- Lower edge of a side window in a clean cabinet, and the support for the ends of three worktop bearers.
- Datum: the chamber's inner side face and the top of the stand.
- Worktop surface: 55 mm above the stand. The sill continues it outwards, level, to the side panel 83.5 mm away.
- Front post and rear post leave 545 mm between them.
- The bearers, 25 mm wide and 50 mm high, butt against the inner face. One may bring 400 N.
- A flat plate on the stand closes the space below, between the inner face and the side panel.
- The stand's side tube, 40 mm wide, starts 45 mm out from the inner face.
- A glazing bead is held by three 4.2 mm tapping screws, 58.5 mm out from the inner face, at the middle and 200 mm either side.
- Spills and ethanol reach it.

The sill needs a level top and an upright face for the bearers, so one fold makes both: an angle of 1.5 mm sheet, 83.5 mm wide, 55 mm high and 545 mm long. The fold has a 1.5 mm inside radius, so the sill itself has no seam on the side where spills arrive.

The upright face stands well inside the stand's tube, so the bearers try to twist the sill. Welded to the side panel and to the plate below, the angle closes a box of about 83 x 55 mm, which resists that twist. No tube stands under the upright face, so it carries a bearer's 400 N to the posts as a beam on edge. At mid-length that is 400 x 545 / 4 = 54,500 Nmm on 1.5 x 55² / 6 = 756 mm³, or 72 MPa even without help from the rest of the box: about half of the 140 MPa at which soft sheet steel may yield.

Three 3.3 mm pilot holes take the bead's tapping screws. They are laser cut in the flat, 58.5 mm from the fold, where bending doesn't distort them. Powder coat after welding protects the steel outside. It hardly reaches inside the closed box, and the screws cut through it in their holes, so set each screw in a dab of silicone to keep spills out.

The part in FreeCAD (millimetres):

```python
"""Sill."""

from math import cos, radians, tan

import FreeCAD as App
import Part
from FreeCAD import Vector

WIDTH = 1460
SHEET, BEND = 1.5, 1.5  # casing sheet, inside radius
CORNER = SHEET + BEND
PILOT = 3.3
BASE = 675
SLOPE, POST_Y = 5, -15  # lean of the front, and where it starts
POST_W = 85
POST_D = 58
INNER = WIDTH / 2 - POST_W
LINING = POST_W - SHEET  # from the inner face to the side panel
WORKTOP = 730
REAR_Y = 590
REVEAL_Y = REAR_Y + CORNER
WINDOW_GASKET = 2
GLASS = 5
PANE_X = INNER + LINING - WINDOW_GASKET - GLASS
BEAD_SCREWS, TAPE = [(200 * k, 17) for k in (-1, 0, 1)], (470, 15, 1)


def front_y(z, d=0):
    """y at height z, d behind the face of the posts."""
    return POST_Y + (z - BASE) * tan(radians(SLOPE)) + d / cos(radians(SLOPE))


SILL_L = REVEAL_Y - front_y(WORKTOP, POST_D)
BEAD_X = PANE_X - TAPE[2]

# Section of bent sheet
y = -SILL_L / 2
top = WORKTOP - BASE
bend_centre = Vector(CORNER, y, top - CORNER)
bend_middle = Vector(-cos(radians(45)), 0, cos(radians(45)))

p1 = Vector(LINING, y, top)
p2 = Vector(CORNER, y, top)
p3 = Vector(0, y, top - CORNER)
p4 = Vector(0, y, 0)
p5 = Vector(SHEET, y, 0)
p6 = Vector(SHEET, y, top - CORNER)
p7 = Vector(CORNER, y, top - SHEET)
p8 = Vector(LINING, y, top - SHEET)

profile = Part.Wire([
    Part.LineSegment(p1, p2).toShape(),
    Part.Arc(p2, bend_centre + bend_middle * CORNER, p3).toShape(),
    Part.LineSegment(p3, p4).toShape(),
    Part.LineSegment(p4, p5).toShape(),
    Part.LineSegment(p5, p6).toShape(),
    Part.Arc(p6, bend_centre + bend_middle * BEND, p7).toShape(),
    Part.LineSegment(p7, p8).toShape(),
    Part.LineSegment(p8, p1).toShape(),
])
sill = Part.Face(profile).extrude(Vector(0, SILL_L, 0))

# Round holes through the sheet
for u, v in BEAD_SCREWS:
    hole = Part.makeCylinder(PILOT / 2, 2 * CORNER, Vector(BEAD_X - INNER - v, u, top - CORNER))
    sill = sill.cut(hole)

result = sill
Part.show(result)
```
